- Seals a cast connector box to the rear face of a robot's base against dust and splashed coolant, IP54.
- Both faces are milled flat. The box's back is 300 × 194 mm with 8 mm corners.
- From the middle of that face, six M6 screws pass at y = −100, 0 and 100, z = ±68.
- The base has a cable opening of 216 × 110 mm on the same middle. A cable frame, 147 × 58 mm, hangs into it, centred at y = −33, z = 10.
- The joint is opened rarely, for harness work.
- 800 a year.

Oil and coolant mist call for NBR, and a flat frame of it is cut from sheet with a steel-rule die.

I make it 3 mm thick, to be squeezed by a fifth. That 0.6 mm of squeeze has to even out what lies between screws up to 136 mm apart; 1.5 mm sheet would give only 0.3 mm.

The sheet is closed-cell NBR sponge, since the screws can't squeeze solid NBR that far. A solid frame 40 mm wide and 3 mm thick can hardly spread sideways, so a fifth takes at least 4 MPa: over 32,300 mm² that is 129 kN, or over 21 kN a screw, and an M6 at 9 N m pulls only about 7.5 kN. The sponge asks about 0.1 MPa, or 0.5 kN a screw. A steel ring round each screw, 12 mm across, 6.6 mm in the bore and 2.4 mm thick, stops the squeeze at 0.6 mm. For these the six holes are 12.5 mm, which leaves almost 7 mm of sponge to the opening. The rings come with the gasket; the fitter slips them over the screws, which stand through the box's back, and the gasket over the rings.

The outline is 296 × 192 mm, which keeps the rubber 1 to 2 mm inside the box's edge. The opening matches the base's 216 × 110 mm, so the cable frame passes it with 1.5 mm to spare at its nearest side. About 40 mm of rubber remains all round, and the six 12.5 mm holes lie inside it.

The part in CadQuery (millimetres):

```python
"""Box gasket, drawn lying flat about the middle of the box's back: x here is y on the robot, y here is z, and the thickness runs along z."""

import cadquery as cq

THICK_GASKET = 3  # closed-cell NBR sponge
SPACER_D, SPACER_PLAY = 12, 0.5  # the steel ring round each screw, 2.4 thick, which stops the squeeze; its play in the sponge

BOX_HALF = 150
BOX_TOP = 200
BOX_BOTTOM = 6
BOX_HIGH = BOX_TOP - BOX_BOTTOM
BOX_OPENING = (216, 110)
BOX_SPOTS = [(u, v) for u in (-100, 0, 100) for v in (-68, 68)]


def oblong(length, width, corner):
    return cq.Workplane("XY").rect(length, width).extrude(THICK_GASKET).edges("|Z").fillet(corner)


result = (
    oblong(2 * BOX_HALF - 4, BOX_HIGH - 2, 8)
    .cut(oblong(*BOX_OPENING, 4))
    .cut(cq.Workplane("XY").pushPoints(BOX_SPOTS).circle((SPACER_D + SPACER_PLAY) / 2).extrude(THICK_GASKET))
)
```
